Four small control units for electric screwdrivers must stand upright on a machine's steel deck, with their displays facing the rear. Needed: one support per machine, 10 a year. Datum: the middle of the support's foot, in the plane against which the units lie.

- To the left as seen from the rear, at 48 and 135 mm: two controllers, 72 mm wide and 900 g each, with ears for M5 at heights of 117 and 293 mm.
- To the other side, at 48 and 131 mm: two pick-up units, 62 mm wide and 420 g each, with ears at 156 and 268 mm.
- The units' cases are up to 62 mm deep.
- The deck has M6 threads 120 mm to each side, 44 mm away from the units' side.
- On that side another box stands 70 mm from the datum plane.
- Indoor workshop; the support is in plain view.

One folded sheet can be wall and foot at once. I take 2 mm DC01, laser-cut, bent and powder-coated because it is seen.

The wall is 354 mm wide, just past the outermost controller's edge at 171 mm, and 348 mm high, above the top ears. The foot is a 60 mm flange on the side away from the units. It covers the deck's threads at 44 mm and stays 10 mm clear of the box behind.

The units weigh 2.64 kg with their middle about 31 mm from the wall, so they tip it with 0.8 N m. The screws 44 mm behind the wall answer with 18 N between them, which is nothing for M6.

The real risk is a wall that trembles when a button is pressed, so both upright edges have 25 mm flanges, turned the same way as the foot. The units are bolted with M5 screws and nuts through eight plain holes of 5.5 mm in the wall, at the places of the units' ears. Two holes of 6.6 mm in the foot, 120 mm to each side and 44 mm from the plane of the units, let M6 screws into the deck's threads. A sheet without these ten holes could be fixed to nothing.

The part in build123d (millimetres):

```python
"""Driver stand: wall and foot in one folded sheet, with the holes for its screws.

The origin is the middle of the wall, 174 mm above the brief's datum, on the face against which the units lie.
y points up, z away from the units, and x to the controllers' side.
"""

import functools
import math
from collections import defaultdict, namedtuple
from build123d import *

SHEET = 2
Pan = namedtuple("Pan", "wide high thick flanges")  # flanges: their heights at -x, +x, -y, +y
DRIVER_STAND = Pan(354, 348, SHEET, (25, 25, 60, 0))
EARS = {48: (117, 293), 135: (117, 293), -48: (156, 268), -131: (156, 268)}  # x of each unit, and its ears' heights above the deck
DECK_SCREWS = ((-120, 44), (120, 44))  # x, and the distance from the plane of the units
CLEARANCE_HOLE = {5: 5.5, 6: 6.6}
DRILL_POINT = 0.3
CUT = Mode.SUBTRACT
EAST = (1, 0, 0)
WEST = (-1, 0, 0)
BACK = (0, 1, 0)
FRONT = (0, -1, 0)
UP = (0, 0, 1)


def block(x0, x1, y0, y1, z0, z1, mode=Mode.ADD, radius=0, about=Axis.Z):
    """A block between its six faces, with the edges along one axis rounded."""
    solid = Solid.make_box(x1 - x0, y1 - y0, z1 - z0, Plane((x0, y0, z0)))
    add(solid.fillet(radius, solid.edges().filter_by(about)) if radius else solid, mode=mode)


def outline(points, plane=Plane.XY):
    """A closed sketch through corners (u, v), or (u, v, radius) where the corner is rounded."""
    face = Face(Wire.make_polygon([p[:2] for p in points]))
    for u, v, radius in (p for p in points if len(p) == 3):
        face = face.fillet_2d(radius, [face.vertices().sort_by_distance((u, v, 0))[0]])
    return plane * face


def facing(at, z_dir, x_dir=None):
    return Plane(origin=at, x_dir=x_dir, z_dir=z_dir).location


def pan(p):
    """Sheet whose floor lies on z = 0, with square flanges up; the inside radius is one thickness."""
    t, ends = p.thick, (-p.wide / 2, p.wide / 2, -p.high / 2, p.high / 2)
    x0, x1, y0, y1 = (end - math.copysign(2 * t, end) * bool(high) for end, high in zip(ends, p.flanges))
    starts = (((x0, y0, 0), WEST, y1 - y0), ((x1, y1, 0), EAST, y1 - y0), ((x1, y0, 0), FRONT, x1 - x0), ((x0, y1, 0), BACK, x1 - x0))
    with BuildPart() as part:
        block(x0, x1, y0, y1, 0, t)
        for high, (at, out, long) in zip(p.flanges, starts):
            if high:
                side = Plane(origin=at, x_dir=out, z_dir=Vector(out).cross(Vector(UP)))
                extrude(outline([(-1, 0), (2 * t, 0, 2 * t), (2 * t, high), (t, high), (t, t, t), (-1, t)], side), long, dir=side.z_dir)
    return part.part


# A hole enters at "at" and is d across to "depth".
Bore = namedtuple("Bore", "at along d depth tap thread sink ream", defaults=(0, 0, 0, False))
PIECES, BORES = {}, defaultdict(list)


def bore_solid(hole):
    r, top = hole.d / 2, (hole.tap or hole.d) / 2
    points = [(0, -1.2), (hole.sink / 2 + 1.2, -1.2), (top, hole.sink / 2 - top)] if hole.sink else [(0, 0), (top, 0)]
    points += [(top, hole.thread), (r, hole.thread)] if hole.tap else []
    points += [(r, hole.depth), (0, hole.depth + DRILL_POINT * hole.d)]
    return Solid.revolve(outline(points, Plane.XZ), 360, Axis.Z).moved(facing(hole.at, hole.along))


def piece(**facts):
    """Lists a piece under its function's name. Its last feature is the set of holes listed for it in BORES."""
    def listed(blank):
        name = blank.__name__.removeprefix("make_").replace("_", " ").capitalize()
        PIECES[name] = facts if "bought" in facts else {"folder": blank.__name__.removeprefix("make_"), **facts}

        @functools.cache
        @functools.wraps(blank)
        def drilled():
            with BuildPart() as part:
                add(blank())
                if BORES[name]:
                    add([bore_solid(hole) for hole in BORES[name]], mode=CUT)
            return part.part
        drilled.blank, drilled.name = functools.cache(blank), name
        return drilled
    return listed


@piece(material="steel DC01", finish="#1c2021 paint")
def make_driver_stand():
    return pan(DRIVER_STAND)


# Through the wall for the units' M5 screws, and through the foot for the deck's M6 screws
BORES["Driver stand"] += [Bore((x, z - DRIVER_STAND.high / 2, 0), UP, CLEARANCE_HOLE[5], SHEET) for x, heights in EARS.items() for z in heights]
BORES["Driver stand"] += [Bore((x, SHEET - DRIVER_STAND.high / 2, z), FRONT, CLEARANCE_HOLE[6], SHEET) for x, z in DECK_SCREWS]

result = make_driver_stand()
```
